All plugs of a robot meet at one removable panel over a 210 × 120 mm hatch in its top lid, where M4 threads wait at the corners and side middles of a 242 × 152 mm rectangle about the hatch's centre, and a foam seal runs round the edge. The panel carries two bulkhead sockets, with flanges of 113 × 43.4 and 93 × 43.4 mm, openings of 82 × 35 and 62 × 35 mm, and M4 screws on 103 × 32 and 83 × 32 mm. Under it hangs a 100 × 56 mm circuit board on four 4.2 mm press-in standoffs, 88 × 44 mm apart, and it needs an M4 earth point; people push and pull the plugs at every move, water may drip on it, and 30 are made a year.

Everything that hangs under this panel has to pass through the hatch, so I lay it out inside 210 × 120 mm. The sockets sit side by side along one long edge, their flanges 3 mm apart and just within the hatch's length. The board fills the other half, 12.5 mm clear of the nearest socket opening.

The sheet is 5052, 4 mm thick. That resists the push on the plugs and gives the sockets' M4 screws 4 mm of thread, so no nuts have to be held from below. The standoffs press into 4.2 mm holes.

Outside, it measures 260 × 170 mm with 8 mm corners. This leaves a 25 mm band round the hatch for the seal, and 9 mm of metal from each fixing screw's centre to the edge. The earth screw has its own hole beside the board.

Laser cutting makes every opening in one pass, and only the threads and standoff holes are drilled in a jig. It is anodised against the drips. That layer insulates, so the underside must be scraped bare in a 10 mm circle round the earth screw's hole before the earth lug goes on, with a serrated washer between panel and lug.

CAD program (build123d, mm):

```python
"""Socket panel."""

from build123d import *

LID_SCREW = 4
PANEL_EARTH = (-90, -20)
PANEL, PANEL_T, PANEL_R, PANEL_SCREWS = (260, 170), 4, 8, (242, 152)
POWER_SOCKET, ENCODER_SOCKET, SOCKET_Y = (-48, 113, 4), (58, 93, 3), 34
SOCKET_HOLES = (10, 32)
SOCKET_CUT = (31, 35)
BOARD_AT = (-10, -24)
BOARD_HOLES = (88, 44)
STANDOFF_D = 4.2
CLEAR = {3: 3.4, 4: 4.5, 5: 5.5, 6: 6.6, 8: 9, 12: 13.5}


def corners_of(size):
    return [Pos(x * size[0] / 2, y * size[1] / 2) for x in (-1, 1) for y in (-1, 1)]


PANEL_POINTS = [(x * PANEL_SCREWS[0] / 2, y * PANEL_SCREWS[1] / 2) for x in (-1, 0, 1) for y in (-1, 0, 1) if x or y]


def socket_screws(length):
    return corners_of((length - SOCKET_HOLES[0], SOCKET_HOLES[1]))


SOCKET_SCREWS = [Pos(x, SOCKET_Y) * c for x, length, _ in (POWER_SOCKET, ENCODER_SOCKET) for c in socket_screws(length)]

with BuildPart() as panel:
    with BuildSketch():
        RectangleRounded(*PANEL, PANEL_R)
        with Locations(*PANEL_POINTS, PANEL_EARTH):
            Circle(CLEAR[LID_SCREW] / 2, mode=Mode.SUBTRACT)
        for x, length, _ in (POWER_SOCKET, ENCODER_SOCKET):
            with Locations((x, SOCKET_Y)):
                RectangleRounded(length - SOCKET_CUT[0], SOCKET_CUT[1], 2, mode=Mode.SUBTRACT)
        with Locations(*SOCKET_SCREWS):
            Circle(LID_SCREW / 2, mode=Mode.SUBTRACT)
        with Locations(BOARD_AT), GridLocations(*BOARD_HOLES, 2, 2):
            Circle(STANDOFF_D / 2, mode=Mode.SUBTRACT)
    extrude(amount=PANEL_T)

result = panel.part
```
